- Body of a helicopter camera pod: carries everything, keeps rain out, sheds 24 W from electronics on its floors.
- Datum: pan axis, x forward, z up from the camera ball's foot (mm).
- Pan unit: 48 spigot on the axis, flange seat z 123, four M3 on a 60 circle.
- A yoke turns beneath: radius 58 up to z 91, 56.5 at z 95.5, 53 at z 100, 46 at z 107, 36 at z 114.5; crown z 116.5.
- Load rails on y ±62: 4 mm dowels at x -93, -24, z 134; M4 at x -81, -30, z 125.5. Landing load 200 N.
- Computer: posts 75 x 51 about x -125.5, board at z 95; its heat block sits at x -110, z 84.
- Gasketed covers: level at z 144 from x 44 to -76, then falling 17° to the tail.
- Nose: four M3 on the face x 44, y ±10, ±53, z 138.5.
- Air-sensor box below: M3 at x -175.5, -133.
- Front bay's floor, z 123: M2 for the pan drive board, 32 x 36 about x -48.5, y 31.3; the power board, 26 x 55 about x -48.5, y -21.5; and the satellite receiver, two 30 apart about x 4, y -43. M3 earth screw at x -8, y 46.
- Leads: to the nose at z 136, an 8 hole at y 30 and 5 holes at y ±44; to the air-sensor box, an 8 hole at x -160.
- 100 a year.

Heat, sealing and load meet in this piece, so it is one block of 6061-T6, milled. At 100 a year a casting die wouldn't pay, and one block has no joints to leak.

Fins 1.4 mm thick with 2 mm gaps wrap the computer's end. Inside, the floor steps from z 84 to 75 and 70, following an underside that slopes 8°, so it doesn't grow thick toward the tail.

Behind the yoke the belly is a hollow cone leaning 30°. It clears the turning arms by over 1 mm, and a round well leaves 1 mm over the crown.

The front bay has 7 mm walls. An M4 rail thread with its run-out needs 8.5 mm, so a 2.4 mm boss backs each front one: 9.4 mm in all. As drawn that is too little: the 3.3 drill's 118° point adds 1 mm, and would break into the sealed bay by 0.1 mm. Before the part is made, the front rail holes must be cut to 6.5 mm of thread and 7.7 mm of core; the screws reach in 6 mm, and 0.7 mm then stays behind the point. The dowels carry the landing load in shear. Pockets in the bay's floor and undercuts in its side walls take out weight while the rim keeps its width for the cover screws.

The part in CadQuery (millimetres):

```python
"""Main housing."""

from math import cos, radians, sin, sqrt, tan
import cadquery as cq

PITCH = {1.6: 0.35, 2: 0.4, 2.5: 0.45, 3: 0.5, 4: 0.7, 6: 1}
CLEAR = {1.6: 1.8, 2: 2.2, 2.5: 2.7, 3: 3.4, 4: 4.5}
MOUTH = 0.5
THIN_RUN_OUT = 1.5  # pitches of core hole past a thread in a thin wall, which keeps 0.8 behind the drill's point
HALF_W, FRONT_X, BAY_Z, RIM_Z, CORNER_R = 62, 44, 114.5, 144, 6
BREAK_X, TOP_SLOPE, BOTTOM_SLOPE = -76, 17, 8
BELLY_X, BELLY_Z, BELLY_R, BELLY_LEAN = -66, 81.1, 136, 30  # the hollow cone behind the turning yoke, from its lower edge
FIN_PITCH, FIN_GAP, FIN_TAPER, FINS_BELOW, FINS_ABOVE, HULL_R = 3.4, 2, 0.35, 16, 6, 20
FIN_ROOT = [(-194, 13), (-174.5, 39.7), (-140, 58.5), (-108, HALF_W), (-88, HALF_W), (-40, 45.5)]
FIN_TIP = [(-197, 14), (-177.5, 42), (-143, 63), (-120, 66.5), (-88, 66), (-42, 47.5)]
UPPER_TIP = [*FIN_TIP[:4], (-104, HALF_W - 0.1)]
HORN_R = 8
BELLY_GROOVES, BELLY_PITCH, BELLY_GROOVE_W, BELLY_GROOVE_DEPTH, BELLY_GROOVE_L = 17, 4, 2, 2.5, 35
RIB_Z, RIB_GAP, RIB_DEPTH, RIB_FROM_X, RIB_END_R = (115.7, 117.4, 119.1), 0.8, 1, -29, 10
TAIL_ROOM, ROOM_R = [(-185, 11), (-169, 34.5), (-138, 52), (-107, 55), (-83.5, 55)], 8.5
TAIL_FLOOR, STEP_X, STEP_FLOOR, SUMP_X, SUMP_L, SUMP_FLOOR = 84, -128, 75, -175.5, 35, 70
SIDE_ROOM, SIDE_FLOOR = (-134, -97, 25, 48), 79.3  # beside the heat spreader
BAY_FROM_X, WALL, BAY_FLOOR, BAY_R = -69, 7, 123, 6.5
BAY_BOSS_H, BAY_BOSS_L, BAY_BOSS_RUN = 2.4, 8, 6  # backs the thread of each front rail screw
BAY_POCKETS = [([(BAY_FROM_X, 17), (-41, 17), (-33, 29), (-33, 45.5), (-62, 45.5), (BAY_FROM_X, 33)], 117.5),
               ([(BAY_FROM_X, -45), (-57.5, -45), (-57.5, 2), (BAY_FROM_X, 2)], 106),
               ([(BAY_FROM_X, 17), (-55, 17), (-55, 45.5), (BAY_FROM_X, 45.5)], 106),
               ([(0, 43), (18, 40), (36, 22), (36, 54), (0, 54)], 118.5),
               ([(24, -54), (36, -54), (36, -22), (24, -34)], 118.5)]  # outline and floor; they save weight
BAY_POCKET_R = 5.5
EARTH_AT = (-8, 46)
WELL_R, WELL_Z = 41, 117.5
NICHE_D, NICHES = 50, [(-92, 56, 120, 135), (-92, 64, 92, 120), (-96, 56, TAIL_FLOOR, 92)]  # x, length, floor and roof: cable window and niches in the bulkhead
UNDERCUT_D, UNDERCUTS = 20, [(-57, -45, 48.5, 124, 136), (-9, 22, 48.5, 124, 136), (-124, -100, 46.5, 100, 118)]  # two x, y, floor and roof; they thin the side walls under the rim's threads
RAIL_TAP_L = 7.1
NOSE_TAP_L = 4.7
EARTH_TAP_L = 6
BOARD_TAP_L = 3.5
SHORT_POST_TAP_L = 3.7
LEAD_HOLE = 5
PLUG_HOLE = 8
COVER_SCREWS = [(-189.5, 10), (-168.3, 39.3), (-135.5, 55.5), (-102.5, 58.5), (-82, 58.5)]
BULKHEAD_SCREW_X, BULKHEAD_SCREW_Y = (-79.4, -72.2), 20  # rear cover and deck are each held twice across the bulkhead
DECK_SCREWS = [(BULKHEAD_SCREW_X[1], BULKHEAD_SCREW_Y), (-58, 58.5), (-34, 58.5), (-10, 58.5), (20, 58.5), (40.5, 22)]
NOSE_SCREW_Y = (-53, -10, 10, 53)
NOSE_SCREW_Z = 138.5
NOSE_LEAD_Y = 30
COAX_Y = 44
NOSE_LEAD_Z = 136
RAIL_SCREW_X = (-81, -30)
RAIL_SCREW_Z = 125.5
RAIL_DOWEL_X, RAIL_DOWEL_Z, RAIL_DOWEL_D, RAIL_DOWEL_L = (-93, -24), 134, 4, 8  # they carry the pod's weight
RAIL_DOWEL_DEPTH = RAIL_DOWEL_L / 2 + 0.8
BOX_SCREW_X = (SUMP_X, -133)
BOX_LEAD_X = -160
MOUNT_SPIGOT_D = 48
MOUNT_SCREW_R = 30
DRIVE_HOLES = (32, 36)
PAN_BOARD_AT = (-48.5, 31.3)
POWER_HOLES = (26, 55)
POWER_BOARD_AT = (-48.5, -21.5)
CARRIER_HOLES = (75, 51)
CARRIER_AT = (-125.5, 0)
SPREADER_HOLES = (25, 36)
SPREADER_AT = (-110, 0)
RECEIVER_AT = (4, -43)
RECEIVER_HOLE_X = 15
SIDES = (-1, 1)


def mirrored(half):
    return [*[(x, -y) for x, y in half], *reversed(half)]


def corners(centre, size):
    return [(centre[0] + i * size[0] / 2, centre[1] + j * size[1] / 2) for i in SIDES for j in SIDES]


def circle_of(r, count, start=0):
    angles = [radians(start + 360 * k / count) for k in range(count)]
    return [(r * cos(angle), r * sin(angle)) for angle in angles]


def level(z):
    return cq.Plane.named("XY", (0, 0, z))


def outline(points, radius, where=None):
    """A sketch through the points, with the chosen corners rounded."""
    return cq.Sketch().polygon([*points, points[0]]).vertices(where).fillet(radius).reset()


def oblong(x0, x1, y0, y1, radius, where=None):
    return outline([(x0, y0), (x1, y0), (x1, y1), (x0, y1)], radius, where)


def inset(points, by):
    """The corners of an anticlockwise outline, with every side moved in."""
    ways = [(cq.Vector(*b) - cq.Vector(*a)).normalized() for a, b in zip(points, [*points[1:], points[0]])]
    moved = []
    for (x, y), a, b in zip(points, [ways[-1], *ways[:-1]], ways):
        reach = by / (1 + a.dot(b))
        moved.append((x - reach * (a.y + b.y), y + reach * (a.x + b.x)))
    return moved


def layer(sketch, z0, z1, plane="XY"):
    """Extrudes the sketch between two heights over the plane."""
    return cq.Workplane(plane).workplane(offset=z0).placeSketch(sketch).extrude(z1 - z0)


def drilled(plane, points, d, depth):
    return cq.Workplane(plane).pushPoints(points).circle(d / 2).extrude(-depth)


def tapped(plane, points, d, depth, run_out=2):
    """Blind threads; the core hole runs on for so many pitches."""
    return drilled(plane, points, d, depth).union(drilled(plane, points, d - PITCH[d], depth + run_out * PITCH[d]))


SLOPE = cq.Plane((BREAK_X, 0, RIM_Z), (cos(radians(TOP_SLOPE)), 0, sin(radians(TOP_SLOPE))), (-sin(radians(TOP_SLOPE)), 0, cos(radians(TOP_SLOPE))))
BELLY_AXIS_X = BELLY_X + BELLY_R
BOTTOM = cq.Plane((BELLY_X, 0, BELLY_Z), (0, 1, 0), (sin(radians(BOTTOM_SLOPE)), 0, -cos(radians(BOTTOM_SLOPE))))
BELLY = cq.Plane((BELLY_X, 0, BELLY_Z), (sin(radians(BELLY_LEAN)), 0, cos(radians(BELLY_LEAN))), (cos(radians(BELLY_LEAN)), 0, -sin(radians(BELLY_LEAN))))
NOSE = cq.Plane.named("YZ", (FRONT_X, 0, 0))
SIDE_WALL = cq.Plane.named("XZ", (0, -HALF_W, 0))


def belly_r(z):
    return BELLY_R - (z - BELLY_Z) * tan(radians(BELLY_LEAN))


def on_slope(points):
    return [((x - BREAK_X) / cos(radians(TOP_SLOPE)), y) for x, y in points]


def belly_grooves():
    """Each groove of the belly: its y, its floor over the plane BELLY, and where it ends."""
    ys = [(k - BELLY_GROOVES // 2) * BELLY_PITCH for k in range(BELLY_GROOVES)]
    rises = [(BELLY_R - sqrt(BELLY_R**2 - y * y)) * cos(radians(BELLY_LEAN)) for y in ys]
    return [(y, rise - BELLY_GROOVE_DEPTH, BELLY_GROOVE_L + rise * tan(radians(BELLY_LEAN))) for y, rise in zip(ys, rises)]


COVER_HOLES = on_slope(mirrored([*COVER_SCREWS, (BULKHEAD_SCREW_X[0], BULKHEAD_SCREW_Y)]))
POST_HOLES = corners(CARRIER_AT, CARRIER_HOLES)  # the first two stand on the lower step
BAY_BOARD_HOLES = corners(PAN_BOARD_AT, DRIVE_HOLES) + corners(POWER_BOARD_AT, POWER_HOLES)
RECEIVER_HOLES = [(RECEIVER_AT[0] + side * RECEIVER_HOLE_X, RECEIVER_AT[1]) for side in SIDES]
THIN_WALL_THREADS = [(NOSE, [(y, NOSE_SCREW_Z) for y in NOSE_SCREW_Y], 3, NOSE_TAP_L),
                     (level(BAY_FLOOR), [EARTH_AT], 3, EARTH_TAP_L),
                     (level(BAY_FLOOR), BAY_BOARD_HOLES, 2, BOARD_TAP_L),
                     (level(TAIL_FLOOR), POST_HOLES[2:], 2.5, SHORT_POST_TAP_L)]
MOUNT_HOLES = circle_of(MOUNT_SCREW_R, 4, 45)


def hull_plan(half, taper=0):
    """An outline of the tail, round at every corner but the two at the front."""
    return outline(inset(mirrored(half), taper), HULL_R - taper, "not >X")


def tip_plan(taper):
    return hull_plan(FIN_TIP, taper).vertices(">X").fillet(HORN_R).reset()


def bay_floor():
    """The bay between its bosses."""
    x, y, half = RAIL_SCREW_X[1], HALF_W - WALL, BAY_BOSS_L / 2
    boss = [(x - half - BAY_BOSS_RUN, y), (x - half, y - BAY_BOSS_H), (x + half, y - BAY_BOSS_H), (x + half + BAY_BOSS_RUN, y)]
    return outline(mirrored([(BAY_FROM_X, y), *boss, (FRONT_X - WALL, y)]), BAY_R)


def fin_grooves():
    """Each groove between two fins: its lower side, and how far it stands in from the top outline."""
    return [(BAY_Z - FIN_GAP - k * FIN_PITCH, max(k, 0) * FIN_TAPER) for k in range(-FINS_ABOVE, FINS_BELOW)]


def rib_groove(z):
    """A groove round the front bay, which runs out on a radius at both ends."""
    x, y, r = FRONT_X - RIB_DEPTH, HALF_W - RIB_DEPTH, CORNER_R - RIB_DEPTH
    return (
        cq.Workplane(origin=(0, 0, z))
        .moveTo(x, 0)
        .lineTo(x, y - r)
        .tangentArcPoint((x - r, y), relative=False)
        .lineTo(RIB_FROM_X, y)
        .tangentArcPoint((RIB_FROM_X - RIB_END_R, y + RIB_END_R), relative=False)
        .lineTo(FRONT_X + 5, y + RIB_END_R)
        .lineTo(FRONT_X + 5, 0)
        .close()
        .extrude(RIB_GAP)
        .mirror("XZ", union=True)
    )


housing = layer(oblong(-100, FRONT_X, -HALF_W, HALF_W, CORNER_R, ">X"), BAY_Z, RIM_Z)
housing = housing.union(layer(hull_plan(FIN_ROOT), BAY_Z, RIM_Z))

# fins: below BAY_Z, each a little smaller than the one above it
fins = cq.Workplane()
for z, taper in fin_grooves():
    if z > BAY_Z:
        fins.add(layer(hull_plan(UPPER_TIP), z + FIN_GAP - FIN_PITCH, z))
    else:
        tips = tip_plan(taper)
        roots = layer(tips, z, z + FIN_GAP).intersect(layer(hull_plan(FIN_ROOT, taper), z, z + FIN_GAP))
        fins.add(layer(tips, z + FIN_GAP - FIN_PITCH, z)).add(roots)
housing = housing.union(fins)
housing = housing.cut(cq.Workplane(SLOPE).rect(400, 200).extrude(100))
housing = housing.cut(cq.Workplane(BOTTOM).rect(200, 400).extrude(100))

# grooved belly, and the well in which the yoke turns
housing = housing.cut(cq.Solid.makeCone(belly_r(60), belly_r(BAY_Z), BAY_Z - 60, cq.Vector(BELLY_AXIS_X, 0, 60)))
housing = housing.cut(drilled(level(WELL_Z), [(0, 0)], 2 * WELL_R, WELL_Z - BAY_Z))
grooves = cq.Workplane()
for y, floor, end in belly_grooves():
    plan = oblong(-20, end, y - BELLY_GROOVE_W / 2, y + BELLY_GROOVE_W / 2, BELLY_GROOVE_W / 2 - 0.01, ">X")
    grooves.add(layer(plan, floor, floor + 12, BELLY))
housing = housing.cut(grooves)

# fine ribs round the lower edge of the front bay; their grooves run out on a radius
for z in RIB_Z:
    housing = housing.cut(rib_groove(z))

# computer bay, its floor stepped down the slope
housing = housing.cut(layer(outline(mirrored(TAIL_ROOM), ROOM_R), TAIL_FLOOR, RIM_Z))
(x0, y0), (x1, y1) = TAIL_ROOM[1:3]
step = [*TAIL_ROOM[:2], (STEP_X, y0 + (y1 - y0) * (STEP_X - x0) / (x1 - x0))]
housing = housing.cut(layer(outline(mirrored(step), ROOM_R), STEP_FLOOR, TAIL_FLOOR))
housing = housing.cut(layer(oblong(*SIDE_ROOM, ROOM_R), SIDE_FLOOR, TAIL_FLOOR).mirror("XZ", union=True))
housing = housing.cut(
    cq.Workplane(origin=(SUMP_X, 0, SUMP_FLOOR)).slot2D(SUMP_L, 2 * ROOM_R, 90).extrude(STEP_FLOOR - SUMP_FLOOR)
)

# front bay, seat of the pan unit, cable window
housing = housing.cut(layer(bay_floor(), BAY_FLOOR, RIM_Z))
for points, z in BAY_POCKETS:
    housing = housing.cut(layer(outline(points, BAY_POCKET_R), z, BAY_FLOOR))
housing = housing.copyWorkplane(cq.Workplane(origin=(0, 0, BAY_FLOOR))).cskHole(
    MOUNT_SPIGOT_D, MOUNT_SPIGOT_D + 2 * MOUTH, 90, 10
)
for x, length, floor, roof in NICHES:
    housing = housing.cut(
        cq.Workplane(origin=(x, 0, floor)).slot2D(length + NICHE_D, NICHE_D, 90).extrude(roof - floor)
    )
for x0, x1, y, floor, roof in UNDERCUTS:
    housing = housing.cut(
        cq.Workplane(origin=((x0 + x1) / 2, 0, floor))
        .pushPoints([(0, side * y) for side in SIDES])
        .slot2D(x1 - x0 + UNDERCUT_D, UNDERCUT_D)
        .extrude(roof - floor)
    )

# holes
housing = (
    housing.cut(tapped(SLOPE, COVER_HOLES, 2.5, 5.5))
    .cut(tapped(level(RIM_Z), mirrored(DECK_SCREWS), 2.5, 5))
    .cut(drilled(level(BAY_FLOOR), MOUNT_HOLES, 3, 6))
    .cut(tapped(level(BAY_FLOOR), RECEIVER_HOLES, 2, 3.7))
    .cut(tapped(level(STEP_FLOOR), POST_HOLES[:2], 2.5, 4))
    .cut(tapped(level(TAIL_FLOOR), corners(SPREADER_AT, SPREADER_HOLES), 2.5, 4))
)
for plane, points, size, depth in THIN_WALL_THREADS:
    housing = housing.cut(tapped(plane, points, size, depth, THIN_RUN_OUT))
rail_screws = tapped(SIDE_WALL, [(x, RAIL_SCREW_Z) for x in RAIL_SCREW_X], 4, RAIL_TAP_L)
rail_dowels = drilled(SIDE_WALL, [(x, RAIL_DOWEL_Z) for x in RAIL_DOWEL_X], RAIL_DOWEL_D, RAIL_DOWEL_DEPTH)
housing = housing.cut(rail_screws.mirror("XZ", union=True)).cut(rail_dowels.mirror("XZ", union=True))
for x, z in zip(BOX_SCREW_X, (SUMP_FLOOR, STEP_FLOOR)):
    housing = housing.cut(drilled(level(z), [(x, 0)], CLEAR[3], WALL + 1))
housing = (
    housing.cut(drilled(NOSE, [(side * COAX_Y, NOSE_LEAD_Z) for side in SIDES], LEAD_HOLE, WALL + 1))
    .cut(drilled(NOSE, [(NOSE_LEAD_Y, NOSE_LEAD_Z)], PLUG_HOLE, WALL + 3))
    .cut(drilled(level(STEP_FLOOR), [(BOX_LEAD_X, 0)], PLUG_HOLE, WALL + 3))
)

result = housing
```
